A 1.1 kg access door stands on its lower front edge and needs two pieces, 100,000 a year, that hold it to the frame up to 30 degrees open and release it at 55; in a ceiling they carry its 11 N. Measured from the hinge axis, depths into the wall and heights toward the door, the frame's painted ledge is an arc between radii 20.85 and 22.25, from 3.75 mm above the axis to 6.95 below, and a fixed 4 mm pin stands at radius 32.05, 45 degrees above straight back, to keep the door from rising. The door's bar offers a slot with its middle at height 14.25 and its floor at depth 13.65, 15.6 mm wide and 1.8 deep, open to the rear through a 10.4 mm mouth whose lips can be dented inward; the rooms are damp.

The piece has to straddle a curved ledge and slide along it, so its working edges are arcs about the hinge axis. I stamp it from 1.5 mm galvanised DX51D, with one bend between foot and tongue.

The throat is 2.2 mm wide round a 1.4 mm ledge, 0.4 mm a side, which leaves room for paint. Behind the ledge a 7 mm wide finger carries the door. In front, a heel laps the ledge by 2.3 mm and stops the shut door from moving in. The round back, at radius 29.65, runs 0.4 mm under the pin.

The finger's inner face reaches 40 degrees below straight back, and the ledge begins 10 degrees above it. At 30 degrees open they still lap by 20; at 55 the finger has passed the ledge's end and the door is free.

The foot lies under both lips, with a notch in each edge for the dents, so the tongue can't swivel.

The model, in OpenSCAD:

```openscad
/* Hinge tongue. The tongue hooks behind the frame's ledge, the heel stands in front of it, and the round back runs under the hinge pin.
The origin is level with the middle of the door's slot, 12.25 mm behind the hinge axis and 14.25 above it; y runs into the wall, and z down, away from the door. */

$fn = 96;

DOOR = 300;
GAP = 1.5;
RIM_HEIGHT = 13;                                    // mates with standard 12.5 mm lining
WALL = 1.4;                                         // frame rim and webs
BEAD = 1.5;                                         // round front edge of the door's rim
SCREW_LINE = 135;
SLOT = 15.6;
SLOT_HEIGHT = 1.8;
MOUTH = 10.4;
STAKE_LENGTH = 7;                                   // a dent in each of its lips, with sides of 20 degrees
STAKE_DEPTH = 0.8;
STAKE_RAMP = 2.2;
REBATE = 8.6;                                       // the frame's ledge, which carries the tongues
REBATE_REACH = 6;
T = 1.5;
BEND_R = 1.5;
ROUND = 1;
KEY = 15.2;
NECK = 9.6;
CLIP_LENGTH = 18;
CLIP_STAKE = 11;
TONGUE_WIDTH = 7;
TONGUE_ARC = 40;
THROAT_ARC = 12;
HINGE_PLAY = 0.4;                                   // tongue and heel straddle the ledge, with room for its coat
HEEL_LAP = 2.3;
UPRIGHT = WALL + T + BEND_R;                        // depth at which an upright leaves its bend
OPENING = DOOR / 2 + GAP;
LEDGE_BACK = REBATE + WALL;                         // depth of the ledge's back, straight behind the axis
DOOR_LINE = SCREW_LINE;
AXIS_Y = BEAD / 2 - RIM_HEIGHT;                     // the door turns about its lower bead
AXIS_Z = (DOOR - BEAD) / 2;
LEDGE_R = LEDGE_BACK - AXIS_Y;                      // the ledge is an arc about that axis
TONGUE_R = LEDGE_R + HINGE_PLAY + TONGUE_WIDTH;
eps = 0.01;

// Points of an arc, one per degree or closer.
function arc(centre, radius, start, end) =
    let (n = ceil(abs(end - start)))
    [for (i = [0:n])
        let (a = start + (end - start) * i / n)
        centre + radius * [cos(a), sin(a)]];

// A right-angle bend of the strip, between -x and -y from its axis.
module bend(width) {
    linear_extrude(width, center = true)
        polygon(concat(
            arc([0, 0], BEND_R + T, 180, 270),
            [[eps, -BEND_R - T], [eps, -BEND_R]],
            arc([0, 0], BEND_R, 270, 180),
            [[-BEND_R, eps], [-BEND_R - T, eps]]
        ));
}

// A notch in both edges of the foot; the sides of a stake's dent bear on its ends.
module notches(x) {
    length = STAKE_LENGTH - 2 * STAKE_RAMP * (SLOT_HEIGHT - T) / STAKE_DEPTH;
    for (side = [-SLOT / 2, SLOT / 2])
        translate([x, side])
            offset(r = T / 2)
                square([length - T, SLOT - MOUTH], center = true);
}

// An upright in the yz plane, bent from a foot that lies in the slot; its neck passes between the lips.
module clip() {
    knee = T / 2 + BEND_R;

    translate([0, WALL + T, 0])
        rotate([90, 0, 0])
            linear_extrude(T)
                difference() {
                    // round the inner and outer corners
                    offset(r = -T / 2) offset(r = T) offset(delta = -T / 2)
                        union() {
                            translate([knee - T, -NECK / 2])
                                square([2 * T + eps, NECK]);
                            translate([knee + T, -KEY / 2])
                                square([CLIP_LENGTH - knee - T, KEY]);
                        }
                    // square end of the neck, where the bend begins
                    translate([0, -KEY / 2])
                        square([knee, KEY]);
                    notches(CLIP_STAKE);
                }

    translate([knee, UPRIGHT, 0])
        bend(NECK);

    children();
}

axis = [AXIS_Y, AXIS_Z - DOOR_LINE];
heel = OPENING - REBATE_REACH + HEEL_LAP - DOOR_LINE;

// A point of the yz plane, by its radius and angle about the hinge axis.
function around(radius, angle) = axis + radius * [cos(angle), sin(angle)];

throat_in = LEDGE_R - WALL - HINGE_PLAY;
throat_out = LEDGE_R + HINGE_PLAY;
heel_tip = axis[0] + sqrt(pow(throat_in, 2) - pow(heel - axis[1], 2));
back_end = axis[1] - sqrt(pow(TONGUE_R, 2) - pow(UPRIGHT - axis[0], 2));

module tongue() {
    heel_angle = atan2(heel - axis[1], heel_tip - axis[0]);
    back_angle = atan2(back_end - axis[1], UPRIGHT - axis[0]);

    rotate([90, 0, 90])
        linear_extrude(T, center = true)
            offset(r = ROUND) offset(delta = -ROUND)
                polygon(concat(
                    [[UPRIGHT, heel]],
                    // throat
                    arc(axis, throat_in, heel_angle, -THROAT_ARC),
                    arc(around((throat_in + throat_out) / 2, -THROAT_ARC),
                        (throat_out - throat_in) / 2, 180 - THROAT_ARC, 360 - THROAT_ARC),
                    // finger
                    arc(axis, throat_out, -THROAT_ARC, TONGUE_ARC),
                    arc(around((throat_out + TONGUE_R) / 2, TONGUE_ARC),
                        (TONGUE_R - throat_out) / 2, 180 + TONGUE_ARC, TONGUE_ARC),
                    // round back
                    arc(axis, TONGUE_R, TONGUE_ARC, back_angle)
                ));
}

clip() tongue();
```
